- Turns a 5 mm wire rope over the head of a hand-winched lift.
- Datum: the axis of a 12 mm pin between two lugs 16 mm apart.
- Runs on a bought bush, 12 × 14 × 15 mm, pressed in.
- A flat beam lies 30 mm above the axis. A slack rope must not be able to climb out between pulley and beam.
- The rope rises from the winch behind and falls to an anchor 31.6 mm ahead of the axis. It stays within 3 mm of the pulley's mid-plane.
- Radial load: 3.2 kN in normal use, 10.4 kN if the winch is forced.
- Slow, hand-driven turning; exposed to rain. 1,000 a year.

The beam can do the work of a rope guard if the gap above the rim is smaller than the rope. An outside diameter of 52 mm leaves 4 mm under the beam, and the 5 mm rope can't pass.

The groove is 6 mm deep, down to a 40 mm root, so the rope lies wholly below the rim. Its 2.7 mm bottom radius supports the rope without pinching it. The sides open at 45° and the lips are rounded to 1 mm, because the rope arrives slightly off the mid-plane. The rope bends at only nine times its own diameter, so it will wear and needs inspection.

The pulley is turned from C45 and zinc plated. Bore and groove are cut in one chucking so that they run true. It is 15 mm wide, the bush's length, with 0.5 mm a side between the lugs. Pressure on the bush is 3,200 / (12 × 15) = 18 MPa.

CAD program (CadQuery, mm):

```python
"""Pulley."""

from math import radians, sin, tan
import cadquery as cq

CHAMFER = 1
PULLEY_D, PULLEY_W, PULLEY_ROOT, PULLEY_BORE = 52, 15, 40, 14
GROOVE_R, GROOVE_FLARE, GROOVE_LIP = 2.7, 22.5, 1  # rope groove to DIN 15061: it opens 45 degrees
GROOVE_APEX = PULLEY_ROOT / 2 + GROOVE_R - GROOVE_R / sin(radians(GROOVE_FLARE))
GROOVE_W = (PULLEY_D - 2 * GROOVE_APEX) * tan(radians(GROOVE_FLARE))

groove = (
    cq.Sketch()
    .polygon([
        (GROOVE_APEX, 0),
        (PULLEY_D / 2, -GROOVE_W / 2),
        (PULLEY_D / 2, GROOVE_W / 2),
        (GROOVE_APEX, 0),
    ])
    .vertices("<X")
    .fillet(GROOVE_R)
)

pulley = (
    cq.Workplane("XY")
    .cylinder(PULLEY_W, PULLEY_D / 2)
    .edges("%CIRCLE")
    .chamfer(CHAMFER)
    .cut(cq.Workplane("XZ").placeSketch(groove).revolve(360, (0, 0, 0), (0, 1, 0)))
)

# the two lips of the groove lie between the chamfers' edges
pulley = (
    pulley.edges(cq.selectors.RadiusNthSelector(-1))
    .sort(lambda e: e.Center().z)[1:3]
    .fillet(GROOVE_LIP)
)

result = pulley.faces(">Z").workplane(origin=(0, 0, 0)).hole(PULLEY_BORE)
```
